- Carries the ratings of a vacuum valve; the marking is added later.
- It is glued into a recess in the round side of the valve body. The recess is 39 mm wide and 27 mm high with 1 mm corners, and its floor is curved about the upright axis at 39.5 mm radius.
- The recess is 1 mm deep, and the plate should stay below the surface so that tools and sleeves don't catch its edges.
- Leave at least 30 × 20 mm for text.
- The body is baked at 120 °C and wiped with alcohol.
- 1,500 a year.

A plate this small only has to lie flat on its glue and stay out of harm's way. I cut it by laser from 0.5 mm 5052 aluminium, which rolls easily, and roll it to the floor's 39.5 mm radius so that it doesn't spring off the glue. Half a millimetre leaves its face 0.5 mm below the body's surface.

It is 24 mm high and spans 54° of arc, about 36 mm across. That gives more than the text needs and leaves a border of 1.3 to 1.5 mm all round, enough to place it by hand without touching the recess's corners. Black anodising stands the bake and the alcohol.

The model, in CadQuery:

```python
"""Type plate."""

import cadquery as cq

TAG_H = 24
TAG_ARC = 54
TAG_T = 0.5
TAG_R = 39.5

plate = (
    cq.Workplane("XZ")
    .moveTo(TAG_R + TAG_T / 2, 0)
    .rect(TAG_T, TAG_H)
    .revolve(TAG_ARC, (0, 0, 0), (0, 1, 0))
)

result = plate
```
